The fast first stage of a small planetary gearhead needs its fixed ring gear, 50,000 a year. The same part must keep the planets in when the customer takes the rear flange off to fit a motor.
- Stage: 16-tooth pinion, ratio 5.75, three nylon planets of 30 teeth (module 0.2, 20 degrees, shift -0.1, tips 6.3 mm) on a 4.6 mm orbit.
- Heights from the housing's rear end: planets 5.6 to 8.1 mm, rear flange up to 4.4 mm, socket shoulder at 8.2 mm.
- The acetal socket tapers from 18.51 mm across at height 4.5 to 18.43 at the shoulder. Three round keyways, 1 mm in radius at the shoulder and widening rearward at 0.6 degrees, lie 8.8 mm off centre at 80, 200 and 320 degrees.
- The pinion, 3.6 mm over its tips, is plugged in from behind.
- Torque on the ring: 0.05 N m at most. Quiet at 5,000 rpm, greased.

Ring and retainer become one cup. Its 1 mm floor stands 0.1 mm behind the planets, and a 4.4 mm hole passes the pinion with 0.4 mm to spare all round. The ratio sets 16 x 4.75 = 76 teeth.

Acetal runs quietly against nylon and expands with the socket. The teeth are only 2.7 mm long, so they can be moulded without draft and need no cutting.

The outside follows the socket's taper and is 0.08 mm larger in diameter, so the cup wedges tight as it reaches the shoulder. A press in plastic may relax, so three round keys, with 0.03 mm of play, stop it from turning. About 1.4 mm of wall stands behind the tooth roots. The front edge and the mouth of the teeth are chamfered, one to enter the socket, the other to let the planets in.

The part in build123d (millimetres):

```python
"""First ring; z = 0 is its rear face, 4.5 mm from the housing's rear end, and z points toward the socket's shoulder."""

from collections import namedtuple
from math import acos, atan2, cos, degrees, hypot, pi, radians, sin, tan
from build123d import *

SOCKET_D = 18.6  # mouth at each end of the sleeve
DRAFT = 0.6
LEAD_IN = 0.3
TONGUES = (0, 120, 240)
TABS = tuple(angle + 60 for angle in TONGUES)
REAR_L = 4.4
Gear = namedtuple("Gear", "module pressure_angle teeth shift thinning tip_d")  # thinning comes off each tooth; a ring's shift counts outward
Stage = namedtuple("Stage", "sun planet ring orbit_r width carrier_t")
DEDENDUM, ROOT_FILLET = 1.25, 0.3  # shares of the module
FINE = (0.2, 20)
COARSE = (0.3, 25)
PINION = Gear(*FINE, 16, 0.1, 0.025, 3.6)
SUN = Gear(*COARSE, 12, 0, 0.025, 4.2)
FIRST = Stage(PINION, Gear(*FINE, 30, -0.1, 0.03, 6.3), Gear(*FINE, 76, -0.1, 0.04, 14.9), orbit_r=4.6, width=2.5, carrier_t=2.5)
RING = Gear(*COARSE, 57, 0.19, 0.05, 16.7)  # in the sleeve
SECOND = Stage(SUN, Gear(*COARSE, 22, 0.35, 0.025, 7.35), RING, orbit_r=5.2, width=4, carrier_t=3)
OUTPUT = SECOND._replace(planet=SECOND.planet._replace(thinning=0.01, tip_d=7.4), width=8, carrier_t=4)
STAGES = (FIRST, SECOND, OUTPUT)
RING_ROOM = 0.02  # deeper roots, for the sleeve to shrink in the cold
CUP_PRESS, CUP_FLOOR, CUP_BORE = 0.08, 1, 4.4
KEY_R, KEY_ORBIT_R, KEY_PLAY = 1, 8.8, 0.03  # three round keys
KEYS = tuple(angle + 20 for angle in TABS)
GAP = 0.1  # end float at each face of a planet; the gaps add up to take the mouldings' tolerances
WASHER_T = 0.2
CUP_Z = REAR_L + GAP
STAGE_L = [stage.width + stage.carrier_t + WASHER_T + 2 * GAP for stage in STAGES]
PLANET_Z = [CUP_Z + CUP_FLOOR + GAP + sum(STAGE_L[:k]) for k in range(len(STAGES))]
CARRIER_Z = [z + stage.width + GAP for z, stage in zip(PLANET_Z, STAGES)]
RING_Z = (CARRIER_Z[0], CARRIER_Z[2] + LEAD_IN)
CUP_L = RING_Z[0] - CUP_Z
UP = (Align.CENTER, Align.CENTER, Align.MIN)
SLOPE = tan(radians(DRAFT))


def polar(radius, angle):
    return radius * cos(radians(angle)), radius * sin(radians(angle))


def ring_root_d(ring):
    return ring.module * (ring.teeth + 2 * (ring.shift + DEDENDUM)) + 2 * RING_ROOM


def toothed(gear, inner_d, outer_d, thinning, rounded_at=None, first=0):
    """Outline of involute teeth between two diameters, filleted at one of them; the first tooth points along the angle first."""
    alpha, fillet_r, pitch = radians(gear.pressure_angle), ROOT_FILLET * gear.module, 360 / gear.teeth
    base = gear.module * gear.teeth / 2 * cos(alpha)
    at_base = (pi / 2 + 2 * gear.shift * tan(alpha) - thinning / gear.module) / gear.teeth + tan(alpha) - alpha

    def half(radius):
        roll = acos(min(base / radius, 1))
        return degrees(at_base - tan(roll) + roll)

    inner, outer = inner_d / 2, outer_d / 2
    foot = max(base, inner + 1.1 * fillet_r) if inner < base else inner
    with BuildSketch() as tooth:
        with BuildLine():
            for side in (-1, 1):
                ThreePointArc(*[polar(r, side * half(r)) for r in (foot, (foot + outer) / 2, outer)])
                if foot > inner:
                    Line(polar(inner, side * half(foot)), polar(foot, side * half(foot)))
                ThreePointArc(*[polar(inner, side * angle) for angle in (half(foot), (half(foot) + pitch / 2) / 2, pitch / 2)])
                Line((0, 0), polar(inner, side * pitch / 2))
            ThreePointArc(*[polar(outer, side * half(outer)) for side in (-1, 0, 1)])
        make_face()
        if rounded_at:
            fillet([v for v in tooth.vertices() if abs(2 * hypot(v.X, v.Y) - rounded_at) < 1e-4 and abs(degrees(atan2(v.Y, v.X))) < pitch / 2 - 1e-3], fillet_r)
    with BuildSketch() as outline:
        with PolarLocations(0, gear.teeth, first):
            add(tooth.sketch)
    return outline.sketch


def ring_room(ring):
    """The room inside a ring gear."""
    return toothed(ring, ring.tip_d, ring_root_d(ring), -ring.thinning, rounded_at=ring_root_d(ring))


def half_section(*points):
    """A closed outline of (radius, height) points, to revolve about z."""
    with BuildSketch(Plane.XZ) as section:
        with BuildLine():
            Polyline(*points, close=True)
        make_face()
    return section.sketch


def socket_r(depth):
    return SOCKET_D / 2 - SLOPE * depth


# Moulded cup with the first stage's ring gear, pressed to the floor of the rear socket; the planets run on its floor
rear, front = (socket_r(z) + CUP_PRESS / 2 for z in (CUP_Z, RING_Z[0] - LEAD_IN))
mouth, tips = ring_root_d(FIRST.ring) / 2 + GAP, FIRST.ring.tip_d / 2
with BuildPart() as cup:
    revolve(half_section((CUP_BORE / 2, 0), (rear, 0), (front, CUP_L - LEAD_IN), (front - LEAD_IN, CUP_L), (CUP_BORE / 2, CUP_L)), Axis.Z)
    with PolarLocations(KEY_ORBIT_R, len(KEYS), KEYS[0]):
        Cone(KEY_R - KEY_PLAY + SLOPE * CUP_L, KEY_R - KEY_PLAY, CUP_L - LEAD_IN, align=UP)
    extrude(Plane.XY.offset(CUP_FLOOR) * ring_room(FIRST.ring), CUP_L, dir=(0, 0, 1), mode=Mode.SUBTRACT)
    revolve(half_section((0, CUP_L - LEAD_IN), (tips - GAP, CUP_L - LEAD_IN), (mouth, CUP_L), (0, CUP_L)), Axis.Z, mode=Mode.SUBTRACT)

result = cup.part
```
